On a hospital cart, a lifting column comes up through the flat lid of a cabinet that holds mains equipment. Liquid spilt on the lid must be kept from running down the opening. Design the piece that does this; 80 a year.

Datum: middle of the column's front face, y to the rear.
- Column: 250 wide, 130 deep, outer corners of radius 8. It slides 300 mm vertically, daily, and must not be braked.
- Rear cover on the column: 234 wide, centred, standing 1.5 proud of the rear face.
- Folds and fixings may set the column, and its cover with it, up to 1 mm off, to either side or fore and aft.
- Opening in the lid: 256 wide, from y = −3 to y = 134.5.
- The lid is powder-coated aluminium, with free flat surface for 50 mm all round.
- Disinfectant every day.

Liquid on a flat lid only has to be held back by a few millimetres, so a kerb will do and nothing needs to rub on the column. I cut a ring from 6 mm EPDM sheet, which stands up to water and ward disinfectants, and glue it to the lid.

The inside follows the column with 2 mm of play: 1 for the column, which may sit that far off, and 1 for the places of lid and ring. With only 0.3 mm, a column that sits 1 mm off would press 0.7 mm into the rubber and be braked. With 2 nothing should rub; that has to be tried on the first cart. The wider gap costs nothing on the lid, as it is the kerb's height that holds the liquid back. At the rear the ring steps back for the proud cover, with the same 2 mm behind it and at each side, as the cover sits off with the column. The ring reaches 15 mm out from the column. The lid's opening takes 3 of that, which leaves 12 mm of glued face at front and sides and 10.5 at the rear. The outer corners run parallel to the column's, at radius 23.

It diverts a spill; it would not hold standing liquid deeper than 6 mm.

The model, in FreeCAD:

```python
"""Column seal. A kerb against what is spilt on the lid, which clears column and cover by 2, as they may sit 1 off."""

import FreeCAD as App
import Part
from FreeCAD import Vector

THIN, SHEET = 1.5, 2  # aluminium sheet of the rear cover and of the column
MAST_HALF = 99
CARRIAGE_H = 24
FLOAT = 1  # how far column and cover may sit off, either way
COLUMN_HALF, COLUMN_BEND = MAST_HALF + CARRIAGE_H + SHEET, 6
COLUMN_D = 130
SEAL_T, SEAL_W, SEAL_PLAY = 6, 15, FLOAT + 1  # round the column, on the lid; 1 of the play is for the places of lid and ring
COVER_HALF = 117


def column_block(grow):
    """The column's outline grown all round, as thick as the seal."""
    box = Part.makeBox(2 * (COLUMN_HALF + grow), COLUMN_D + 2 * grow, SEAL_T, Vector(-COLUMN_HALF - grow, -grow, 0))
    uprights = [e for e in box.Edges if e.BoundBox.ZLength > SEAL_T / 2]
    return box.makeFillet(COLUMN_BEND + SHEET + grow, uprights)


cover = Part.makeBox(
    2 * (COVER_HALF + SEAL_PLAY),
    COLUMN_D / 2 + THIN + SEAL_PLAY,
    SEAL_T,
    Vector(-COVER_HALF - SEAL_PLAY, COLUMN_D / 2, 0),
)

seal = column_block(SEAL_W).cut(column_block(SEAL_PLAY)).cut(cover)

result = seal.removeSplitter()
Part.show(result)
```
